We need the hub for a small driven wheel on a magnetic carriage, 800 a year. Take the outer face of the axle's retaining clip as zero and measure outward. The axle is 10 mm and ends at 12.1. A 3 × 3 × 8 key is centred at 5.9 and stands 1.3 mm above the shaft. The chassis wall lies 1.1 mm inboard of zero and doesn't turn.

A silicone tyre, 60 mm outside and 44 inside, is moulded onto the hub from 0.9 to 18.9. It must not creep round or walk off. A screw in the axle's end holds the hub, through a 15 mm washer or an 18 mm spacer, so leave room for both.

The wheel carries up to about 200 N. If it alone grips, it passes 5 N m. The plate may be at 100 °C.

Tyre and key decide this part. I turn it from 11SMnPb30, which cuts quickly and is strong enough: 5 N m at 5 mm radius is 1,000 N on the key, about 150 MPa over its 5 mm of straight flank.

A 16 mm boss, 0.9 mm high, touches the clip, so the wide face stays 2 mm off the chassis wall. The 10 mm bore is 11.9 mm long and ends 0.2 mm short of the axle's end. The screw therefore tightens on the axle, and the hub keeps a trace of float.

Two grooves, 3 mm wide and 2 mm deep, run round the 44 mm rim. Silicone fills them and can't walk sideways. The rim is also knurled against creeping round. Outside, a 33 mm recess, 7 mm deep, takes washer or spacer and saves weight, with 3.5 mm of steel left under the outer groove. The keyway is broached right through.

The model, in OpenSCAD:

```openscad
// Wheel hub. z points outward from the rim's inner face, which lies 0.9 outside the clip's outer face, the brief's zero.
// CLIP_X (the clip's inner face), TYRE_X and HUB_FLOOR are measured from the carriage's middle.

$fn = 96;
eps = 0.01;

LEAD_IN = 0.5;
HUB_D = 44;
TYRE_W = 18;
TYRE_X = 63;
AXLE_D = 10;
CLIP_X = 61.1;
HUB_FLOOR = 74;
KEY_Z = 3.3;
RIM_GROOVES = [3.5, 11.5];  // the tyre is moulded into them
RIM_GROOVE_W = 3;
RIM_GROOVE_D = 2;
FLOOR_R = 16.5;
EDGE = 1;  // the recess's chamfer at the mouth and fillet at the floor

// The body of revolution about z of a profile (radius, z).
module turned(corners) {
    rotate_extrude() polygon(corners);
}

module reamed(d, depth) {
    translate([0, 0, -eps]) cylinder(d = d, h = depth + 2 * eps);
}

module countersink(d) {
    translate([0, 0, -eps]) cylinder(r1 = d / 2 + eps, r2 = 0, h = d / 2 + eps);
}

// A broached keyway to DIN 6885 on the +x side of a bore along z.
module keyway(width, reach, z0, z1) {
    translate([0, -width / 2, z0 - eps]) cube([reach, width, z1 - z0 + 2 * eps]);
}

RIM = [
    for (z = RIM_GROOVES)
        for (p = [[0, 0], [RIM_GROOVE_D, 0], [RIM_GROOVE_D, RIM_GROOVE_W], [0, RIM_GROOVE_W]])
            [HUB_D / 2 - p[0], z + p[1]]
];
HUB_BOSS = CLIP_X + 1 - TYRE_X;

floor = HUB_FLOOR - TYRE_X;

difference() {
    turned(concat(
        [[0, HUB_BOSS], [8, HUB_BOSS], [8, 0], [HUB_D / 2, 0]],
        RIM,
        [[HUB_D / 2, TYRE_W], [FLOOR_R + EDGE, TYRE_W], [FLOOR_R, TYRE_W - EDGE]],
        [for (i = [0:12]) [FLOOR_R - EDGE + EDGE * cos(7.5 * i), floor + EDGE - EDGE * sin(7.5 * i)]],
        [[0, floor]]
    ));
    translate([0, 0, HUB_BOSS]) {
        countersink(AXLE_D + 2 * LEAD_IN);
        reamed(AXLE_D, floor - HUB_BOSS);
    }
    keyway(3, KEY_Z + 3.1, HUB_BOSS, floor);
}
```
